Leads pass through the middle of a robot joint, and this part keeps them off the motor shaft that spins round them at up to 2000 rpm. It is glued into the joint's output and turns with it. Measured back from the output's face, there is a recess 16.2 mm wide and 1.5 mm deep, then a 12.04 mm bore; a spinning 13 mm bore; a plain bush of 12.05 mm from 68.6 to 74.6 mm; an encoder ring of 12.04 mm bore with a set screw at 76.4 mm; and a circuit board with a 13.2 mm hole, from 80 to 81.6 mm. A 4 mm air tube, two leads of about 1.6 mm and their flat plugs must pass, and they twist as the joint swings. Five go into each arm, 1000 a year.

The tube is turned from 6061-T6, drilled through and anodised, since it runs in a bush.

Outside it is 12 mm, which fits the output, bush and encoder ring and stays 0.5 mm clear of the spinning 13 mm bore. A 10 mm bore leaves a 1 mm wall. The leads' plugs go through one after the other, and the air tube goes in last, beside both leads.

A head of 16 mm, 1.5 mm thick, drops flush into the output's recess and sets the tube's depth. The bush centres the far end, so the encoder ring there runs true with the output.

The tube is 82 mm long and ends 0.4 mm past the board, so the leads never rub on the board's edge. Both mouths are rounded inside, by 1.5 mm at the head and 0.6 mm at the thin end, because twisting leads would chafe on a sharp rim.

The part in CadQuery (millimetres):

```python
"""Wire tube."""

import cadquery as cq

BOARD_T = 1.6
OUTPUT_Z = 6
BOARD_Z = -74
TUBE_D = 12
TUBE_BORE = 10
TUBE_HEAD = (16, 1.5)


def make_wire_tube(longer):
    """It reaches through the drive board, and both its mouths are rounded for the leads. The output's face lies at z = 6, and the tube runs back from it toward -z."""
    head, t = TUBE_HEAD
    end = BOARD_Z - BOARD_T - 0.4 - longer
    bore_r = TUBE_BORE / 2
    return (
        cq.Workplane("XZ")
        .moveTo(head / 2, OUTPUT_Z)
        .lineTo(head / 2, OUTPUT_Z - t)
        .lineTo(TUBE_D / 2, OUTPUT_Z - t)
        .lineTo(TUBE_D / 2, end + 0.3)
        .lineTo(TUBE_D / 2 - 0.2, end)
        .lineTo(bore_r + 0.6, end)
        .tangentArcPoint((bore_r, end + 0.6), relative=False)
        .lineTo(bore_r, OUTPUT_Z - 1.5)
        .tangentArcPoint((bore_r + 1.5, OUTPUT_Z), relative=False)
        .close()
        .revolve(360, (0, 0, 0), (0, 1, 0))
    )


result = make_wire_tube(0)
```
